The sensor head on the tractor's mast is open at the back so that fitters can reach its wiring. Close that opening with a part that comes off with one hex key and also carries the rear warning lamp.

Heights are from the ground, widths from the centre line. The head's back is flat, ±245 wide, from 1,709 to 1,796.5. Flanges at both sides, inward to ±217, hold M4 nuts at ±230, heights 1,728 and 1,778. The lamp's steel bracket is 132 wide and joins in the middle, below 1,728; lamp and bracket weigh 0.75 kg. The lamp's 3 mm lead comes through at height 1,770 on the centre line and must not chafe. The tractor works indoors. 150 a year.

A flat plate closes a flat opening, so no folds are needed. It is laser cut from 2 mm DC01, which is thick enough to weld the lamp's bracket to. The lamp then comes away with the cover.

The plate is 482 wide, 4 mm inside the head's edges at each side, and as high as the head's back. Its corners are rounded to 3 mm. Four 4.5 mm holes match the nuts in the flanges. With lamp and bracket at 0.75 kg and the plate itself at 0.66 kg, a jolt of 3 g puts only 42 N on the four screws.

A 10 mm hole at height 1,770 takes a rubber grommet for the lead. The cover is powder coated after welding.

The part in CadQuery (millimetres):

```python
"""Head cover."""

import math
import cadquery as cq

CLEAR = {3: 3.4, 4: 4.5, 5: 5.5, 6: 6.6, 8: 9, 10: 11, 16: 17.5}  # ISO 273 medium


def tan(angle):
    return math.tan(math.radians(angle))


def grid(us, vs):
    return [(u, v) for u in us for v in vs]


def both(size, middle=0):
    return (middle - size, middle + size)


HEAD_X = (1260, 1496)
HEAD_HALF = 245
HEAD_Z = 1709
HEAD_TOP = 1812
HEAD_T = 2
HEAD_CREASE = 1378
HEAD_FALL = 8
HEAD_REAR_TOP = HEAD_TOP - (HEAD_X[1] - 8 - HEAD_CREASE) * tan(HEAD_FALL)
HEAD_SCREWS = grid(both(HEAD_HALF - 15), (1728, 1778))
SPOT_LEAD_Z = 1770


cover = (
    cq.Workplane("YZ")
    .moveTo(0, (HEAD_Z + HEAD_REAR_TOP) / 2)
    .rect(2 * (HEAD_HALF - 4), HEAD_REAR_TOP - HEAD_Z)
    .extrude(HEAD_T)
    .edges("|X")
    .fillet(3)
    .faces(">X")
    .workplane(origin=(0, 0, 0))
    .pushPoints(HEAD_SCREWS)
    .hole(CLEAR[4])
    .pushPoints([(0, SPOT_LEAD_Z)])
    .hole(10)
)

result = cover
```
